Second link of a SCARA robot; it carries three motors and the lifting tool shaft. Datum: elbow axis at table level, x toward the tool.

- Elbow reducer, below: Ø70 spline ring, seat z 234, sixteen M3 on Ø62.
- Elbow motor, above: pilot Ø50, seat z 248, four M4 on Ø70.
- Spline nut at x 200, from above: body Ø48, seat z 243, six M4 on Ø56.
- Upper-nut bracket on z 243: four M5 from below at x 140 and 155, y ±33.5; Ø4 dowels at x 147.5. It must stand true to the spline nut.
- Tool-motor plate on z 272: M4 at x 42.1 and 60.1, y ±33.
- Belt-shaft holder on z 243: M4 at x 95.3, y ±37.5.
- Cam screws M6, which push holder and motor plate back to tension the belts: on z 243 at x 127.3, y ±36; on z 272 at x 73.1, y ±33.
- Cap under the spline nut, on z 229: M3 from below at x 200, y ±33.
- Earth screw M4 on z 248, at x 0, y -36.5.
- Cover: M3 threads at z 293, round the rim.
- Stop pegs Ø12 on the lower arm, 65 mm from the axis, reach z 229; that arm's top is z 219.
- Torque 56 N m. 800 a year.

Nearly everything is fitted from above, so the link is an open tray that lifts straight out of a gravity die. A356 keeps it light. The side wall is 4.5 mm, the floor 5 mm, with 2.5° draft.

The reducer and the motor share one 14 mm wall, z 234 to 248, with a Ø50 bore through it. Toward the tool the floor rises to a machined bed at z 243, 14 mm thick over the pad below. Spline nut, bracket and belt-shaft holder all stand on this one face, so the two nuts start from a common plane. The elbow and nut bores are finished in one set-up, which holds their 200 mm distance and keeps them parallel.

Two long cast posts carry the motor plate at z 272. A lug beside the boss, out to x 70 and down to z 225, overlaps the stop pegs by 4 mm and still clears the lower arm by 6 mm.

CAD program (FreeCAD, mm):

```python
"""Outer arm."""

import math

import FreeCAD as App
import Part
from FreeCAD import Vector

OUTER_L = 200
LEAD_IN = 0.5
DRILL_POINT = 140
PITCH = {3: 0.5, 4: 0.7, 5: 0.8, 6: 1, 8: 1.25, 30: 1.5, 32: 1.5}
CORE = {3: 2.5, 4: 3.3, 5: 4.2, 6: 5, 8: 6.8}
CLEAR = {3: 3.4, 4: 4.5, 5: 5.5, 8: 9}
SINK = {3: 6.5, 4: 8, 5: 10}
CORD, GROOVE_W, GROOVE_DEEP = 1.5, 2, 1.15  # O-rings
PILOT_CHAMFER = 1.4
STOCK = 2  # on the machined faces of the castings
ZERO_W = 5
ZERO_DEEP = 2
TRAY_ZERO_R = 44
FOUR = [45 + 90 * k for k in range(4)]
SIXTEEN = [11.25 + 22.5 * k for k in range(16)]
FRAME_60 = {"pcd": 70, "pilot": 50}
FRAME_40 = {"shaft_l": 25}
SIZE_20 = {"spline": 70, "inner_pcd": 62, "inner_oring": 53}
SPLINE_SUNK, MOTOR_WALL = 9, 14  # the circular spline's recess, and the wall between it and the motor
ARM_DRAFT = 2
ARM_EDGE = 1.5
CAST_R = 3
BOSS_Z, PAD_Z, TRAY_Z, TRAY_TOP_Z, TRAY_R, TRAY_DRAFT, TRAY_EDGE = 225, 229, 236, 293, 54, 2.5, 3
LUG_END, LUG_HALF = 70, 7
PAD_FROM, PAD_STEP, PAD_HALF, PAD_NECK, PAD_R, PAD_SLOPE = 115, 149, 48, 43, 42, 25
J2_SPLINE_Z = BOSS_Z + SPLINE_SUNK
J2_MOTOR_Z = J2_SPLINE_Z + MOTOR_WALL
TRAY_WALL, FLOOR_Z, BED_Z, BED_FROM, BED_HALF, MOTOR_PAD_R, MOTOR_PAD_END = 4.5, 241, 243, 87, 41.5, 41.5, 45
RIM_BOSS_R, POST_Y, POST_W, POST_SCREWS, J2_SINK, FOOT_SINK = 4.5, 33, 12, (-14, 4), 4, 6
EARTH_AT = (0, -36.5)
NUT_BODY = 48
NUT_PCD = 56
SIX = [60 * k for k in range(6)]
CAP_SCREW_R = 33
BELT_PITCH = 3
MOTOR_BELT = {"length": 264, "small": 24, "large": 72, "z": 252.5}
QUILL_BELT = {"length": 339, "small": 22, "large": 80}
BELT_PLAY = 0.5
RIM_T = 1
PLATE_T = 4
J4_EAR = 12
CAM_THREAD = 6
CAM_L = 10
CAM_D = 10
IDLER_FRONT = 11
IDLER_SLOT = (-16, 37.5)
IDLER_CAM_Y = 36
SHOE_Y = 33.5
SHOE_SCREWS = (140, 155)
SHOE_PIN_X = 147.5
SHOE_PIN = 4
SHOE_PIN_L = 12
RIM_SCREW_R = 50.5
SIDE_SCREW_X = 93
LIP_Y = 29
UPRIGHT = App.Rotation()
FLIP = App.Rotation(Vector(1, 0, 0), 180)


def tan(angle):
    return math.tan(math.radians(angle))


def polar(r, angle, centre=(0, 0)):
    return centre[0] + r * math.cos(math.radians(angle)), centre[1] + r * math.sin(math.radians(angle))


def circle_of(pcd, angles, centre=(0, 0)):
    return [polar(pcd / 2, a, centre) for a in angles]


def both_sides(xs, y):
    return [(x, side * y) for x in xs for side in (-1, 1)]


def at(points, z, tool, turn=UPRIGHT):
    """Copies of a tool at the points on the level z."""
    return [tool.transformed(App.Placement(Vector(x, y, z), turn).toMatrix()) for x, y in points]


def pitch_d(teeth):
    return teeth * BELT_PITCH / math.pi


def span(belt):
    """The centre distance at which a belt of stock length is taut."""
    small, large = pitch_d(belt["small"]), pitch_d(belt["large"])
    free = belt["length"] - math.pi * (small + large) / 2
    return round((free + math.sqrt(free**2 - 2 * (large - small) ** 2)) / 4, 1)


QUILL_AT = (OUTER_L, 0)
IDLER_X = OUTER_L - span(QUILL_BELT)
J4_MOTOR_X = IDLER_X - span(MOTOR_BELT)
J4_PULLEY_Z = MOTOR_BELT["z"] - BELT_PLAY - RIM_T
J4_MOTOR_Z = J4_PULLEY_Z + FRAME_40["shaft_l"]
POST_Z = J4_MOTOR_Z - PLATE_T
RIM_SCREWS = both_sides([SIDE_SCREW_X], RIM_SCREW_R) + circle_of(2 * RIM_SCREW_R, (-45, 45), QUILL_AT)
LIP_SCREWS = both_sides([-math.sqrt(RIM_SCREW_R**2 - LIP_Y**2)], LIP_Y)
FOOT_SCREW = (-RIM_SCREW_R, 0)
POST_HOLES = both_sides([J4_MOTOR_X + x for x in POST_SCREWS], POST_Y)
POST_ENDS = (J4_MOTOR_X + POST_SCREWS[0], J4_MOTOR_X + J4_EAR + CAM_D / 2)
PLATE_CAMS, IDLER_CAMS = both_sides(POST_ENDS[1:], POST_Y), both_sides([IDLER_X + IDLER_FRONT + CAM_D / 2], IDLER_CAM_Y)
IDLER_HOLES = both_sides([IDLER_X + IDLER_SLOT[0]], IDLER_SLOT[1])
CAP_SCREWS = circle_of(2 * CAP_SCREW_R, (90, 270), QUILL_AT)


def turned(*outline):
    """A body of revolution about z, from (radius, height) points."""
    points = [Vector(r, 0, z) for r, z in outline]
    return Part.Face(Part.makePolygon(points + points[:1])).revolve(Vector(0, 0, 0), Vector(0, 0, 1), 360)


def drill_depth(d, depth):
    """The core hole under a blind thread runs three pitches deeper."""
    return math.ceil(2 * (depth + 3 * PITCH[d])) / 2


def tapped(d, depth):
    """A blind tapped hole below z = 0."""
    r, deep = CORE[d] / 2, drill_depth(d, depth)
    return turned((0, 0), (d / 2, 0), (d / 2, -depth), (r, -depth), (r, -deep), (0, -deep - r / tan(DRILL_POINT / 2)))


def reamed(d, depth):
    """A blind dowel hole below z = 0."""
    r = d / 2 - 0.1
    return turned((0, 0), (d / 2, 0), (d / 2, -depth), (r, -depth), (r, -depth - 1), (0, -depth - 1 - r / tan(DRILL_POINT / 2)))


def bored(d, depth, lead_in=LEAD_IN):
    """A pilot bore with its lead-in, below z = 0."""
    return turned((0, 0), (d / 2 + lead_in, 0), (d / 2, -lead_in), (d / 2, -depth), (0, -depth))


def counterbored(d, sink_d, sink, depth):
    """A screw hole with a recess for the head, below z = 0."""
    return turned((0, 0), (sink_d / 2, 0), (sink_d / 2, -sink), (d / 2, -sink), (d / 2, -depth), (0, -depth))


def drilled(d, depth):
    """A plain hole below z = 0."""
    return Part.makeCylinder(d / 2, depth, Vector(0, 0, -depth))


def groove(oring):
    """The face groove for an O-ring of that bore, below z = 0."""
    r = (oring + CORD) / 2
    return turned((r - GROOVE_W / 2, 0), (r + GROOVE_W / 2, 0), (r + GROOVE_W / 2, -GROOVE_DEEP), (r - GROOVE_W / 2, -GROOVE_DEEP))


def outline(z, arcs):
    """A closed wire of (radius, from angle, to angle, centre) arcs, joined by straight lines."""
    edges = []
    for (r, start, end, centre), (next_r, next_start, _, next_centre) in zip(arcs, arcs[1:] + arcs[:1]):
        edges.append(Part.makeCircle(r, Vector(*centre, z), Vector(0, 0, 1), start, end))
        edges.append(Part.makeLine(Vector(*polar(r, end, centre), z), Vector(*polar(next_r, next_start, next_centre), z)))
    return Part.Wire(edges)


def tapered(arcs, z0, z1, draft):
    """A block on a convex outline at z0 that narrows toward z1."""
    inset = abs(z1 - z0) * tan(draft)
    narrow = [(r - inset, start, end, centre) for r, start, end, centre in arcs]
    return Part.makeLoft([outline(z0, arcs), outline(z1, narrow)], True, True)


def stadium(r, start=(0, 0), end=QUILL_AT):
    return [(r, -90, 90, end), (r, 90, 270, start)]


def rounded(x0, x1, half, r):
    """A rectangle with rounded corners, from the one at +x +y."""
    return [
        (r, 0, 90, (x1 - r, half - r)),
        (r, 90, 180, (x0 + r, half - r)),
        (r, 180, 270, (x0 + r, r - half)),
        (r, 270, 360, (x1 - r, r - half)),
    ]


def zero_slot(r):
    """A gauge slot along x, from r out through the rim, below z = 0."""
    plan = outline(0, stadium(ZERO_W / 2, (r, 0), (r + 4 * ZERO_W, 0)))
    return Part.Face(plan).extrude(Vector(0, 0, -ZERO_DEEP))


def drafted(r, z0, z1, draft):
    """A cone of radius r at z0 that narrows toward z1."""
    return turned((0, z0), (r, z0), (r - abs(z1 - z0) * tan(draft), z1), (0, z1))


def tray_r(z):
    return TRAY_R - (TRAY_TOP_Z - z) * tan(TRAY_DRAFT)


def pad_plan(inset):
    """A rounded rectangle with a nose round the quill."""
    angle = math.degrees(math.acos((PAD_NECK - PAD_R) / (OUTER_L - PAD_STEP)))
    neck, neck_at = PAD_NECK - inset, (PAD_STEP, 0)
    reach = 90 + math.degrees(math.asin(inset / neck))
    return [
        (PAD_R - inset, -angle, angle, QUILL_AT),
        (neck, angle, reach, neck_at),
        *rounded(PAD_FROM + inset, PAD_STEP - inset, PAD_HALF - inset, CAST_R + 1 - inset),
        (neck, -reach, -angle, neck_at),
    ]


def foot_of(body, feature, z):
    """The edges along which a feature stands on the level z of the body."""
    feet = [e.CenterOfMass for e in feature.Edges if abs(e.CenterOfMass.z - z) < 0.01]
    return [e for e in body.Edges if any(e.CenterOfMass.distanceToPoint(p) < 0.01 for p in feet)]


def tray_room():
    """The hollow of the tray, with the screw bosses left standing."""
    parting = TRAY_TOP_Z + STOCK
    room = tapered(stadium(tray_r(parting) - TRAY_WALL), parting, FLOOR_Z, TRAY_DRAFT)
    step = [
        (-TRAY_R, FLOOR_Z), (MOTOR_PAD_END + J2_MOTOR_Z - FLOOR_Z, FLOOR_Z), (MOTOR_PAD_END, J2_MOTOR_Z - 1), (-TRAY_R, J2_MOTOR_Z - 1)
    ]
    points = [Vector(x, -TRAY_R, z) for x, z in step]
    room = room.cut(Part.Face(Part.makePolygon(points + points[:1])).extrude(Vector(0, 2 * TRAY_R, 0)))
    # along the walls, not across the floor
    room = room.makeFillet(CAST_R, [e for e in room.Edges if e.BoundBox.ZMax < J2_MOTOR_Z - 0.5 and e.BoundBox.XLength > 1])
    boss = drafted(RIM_BOSS_R + (parting - FLOOR_Z + 1) * tan(TRAY_DRAFT), FLOOR_Z - 1, parting + 1, TRAY_DRAFT)
    return room.cut(at([*RIM_SCREWS, *LIP_SCREWS, FOOT_SCREW], 0, boss))


def tray_casting():
    casting = tapered(stadium(TRAY_R), TRAY_TOP_Z, TRAY_Z, TRAY_DRAFT)
    casting = casting.makeFillet(TRAY_EDGE, [e for e in casting.Edges if abs(e.CenterOfMass.z - TRAY_Z) < 0.01])
    boss = drafted(tray_r(FLOOR_Z) - 0.1, FLOOR_Z, BOSS_Z, TRAY_DRAFT - 0.5 if TRAY_DRAFT == ARM_DRAFT + 0.5 and False else TRAY_DRAFT)
    # the lug that meets the stops of J2
    lug = tapered(rounded(LUG_END / 2, LUG_END, LUG_HALF + 0.5, CAST_R), TRAY_Z, BOSS_Z, TRAY_DRAFT)
    pad = Part.makeLoft(
        [outline(TRAY_Z, pad_plan(0)), outline(PAD_Z, pad_plan((TRAY_Z - PAD_Z) * tan(PAD_SLOPE)))], True, True
    )
    casting = casting.fuse(boss).fuse(lug).fuse(pad).removeSplitter()
    casting = casting.cut(tray_room())

    motor_pad = drafted(MOTOR_PAD_R, J2_MOTOR_Z - 1, J2_MOTOR_Z + STOCK, 5)
    casting = casting.fuse(motor_pad)
    casting = casting.makeFillet(ARM_EDGE, foot_of(casting, motor_pad, J2_MOTOR_Z - 1))

    # the raised, machined bed for idler, bracket and spline nut
    bed_plan = [(BED_HALF, -90, 90, QUILL_AT)] + rounded(BED_FROM, OUTER_L, BED_HALF, 2 * CAST_R)[1:3]
    bed = tapered(bed_plan, FLOOR_Z, BED_Z, TRAY_DRAFT)
    casting = casting.fuse(bed)
    casting = casting.makeFillet(ARM_EDGE, foot_of(casting, bed, FLOOR_Z))

    # posts for the J4 motor plate
    for y in (-POST_Y, POST_Y):
        plan = stadium(POST_W / 2 + 1, (POST_ENDS[0], y), (POST_ENDS[1], y))
        casting = casting.fuse(tapered(plan, FLOOR_Z, POST_Z, ARM_DRAFT))
    # rounded where they stand on the motor's step and its slope
    feet = []
    for edge in casting.Edges:
        c = edge.CenterOfMass
        if (
            0 < c.x < MOTOR_PAD_END + J2_MOTOR_Z - FLOOR_Z
            and abs(abs(c.y) - POST_Y) < POST_W / 2 + 1
            and FLOOR_Z + 0.1 < c.z < J2_MOTOR_Z - 0.5
        ):
            feet.append(edge)
    return casting.makeFillet(ARM_EDGE, feet)


tray = tray_casting()
centre = [(0, 0)]
tray = tray.cut([
    Part.makeCylinder(MOTOR_PAD_R + 0.25, STOCK, Vector(0, 0, J2_MOTOR_Z)),
    *at(centre, J2_MOTOR_Z, bored(FRAME_60["pilot"], MOTOR_WALL + STOCK, PILOT_CHAMFER)),
])
tray = tray.cut(at(centre, BOSS_Z, bored(SIZE_20["spline"], SPLINE_SUNK), FLIP))
tray = tray.cut([
    *at(centre, BOSS_Z, zero_slot(TRAY_ZERO_R), FLIP * App.Rotation(Vector(0, 0, 1), -90)),
    *at(centre, J2_SPLINE_Z, groove(SIZE_20["inner_oring"]), FLIP),
    *at([QUILL_AT], BED_Z, bored(NUT_BODY, BED_Z - PAD_Z)),
])
tray = tray.cut([
    *at(circle_of(SIZE_20["inner_pcd"], SIXTEEN), J2_MOTOR_Z, counterbored(CLEAR[3], SINK[3], J2_SINK, MOTOR_WALL)),
    *at([*circle_of(FRAME_60["pcd"], FOUR), EARTH_AT], J2_MOTOR_Z, tapped(4, 8.5)),
])
tray = tray.cut([
    *at([*circle_of(NUT_PCD, SIX, QUILL_AT), *IDLER_HOLES], BED_Z, drilled(4, BED_Z - PAD_Z)),
    *at(IDLER_CAMS, BED_Z, drilled(CAM_THREAD, BED_Z - PAD_Z)),
    *at(both_sides([SHOE_PIN_X], SHOE_Y), BED_Z, reamed(SHOE_PIN, SHOE_PIN_L / 2)),
    *at(both_sides(SHOE_SCREWS, SHOE_Y), PAD_Z, counterbored(CLEAR[5], SINK[5], FOOT_SINK, BED_Z - PAD_Z), FLIP),
    *at(CAP_SCREWS, PAD_Z, tapped(3, 7), FLIP),
])
tray = tray.cut([
    *at(POST_HOLES, POST_Z, tapped(4, 9.5)),
    *at(PLATE_CAMS, POST_Z, tapped(CAM_THREAD, CAM_L + 2)),
    *at([*RIM_SCREWS, *LIP_SCREWS, FOOT_SCREW], TRAY_TOP_Z, tapped(3, 10)),
])

result = tray
Part.show(result)
```
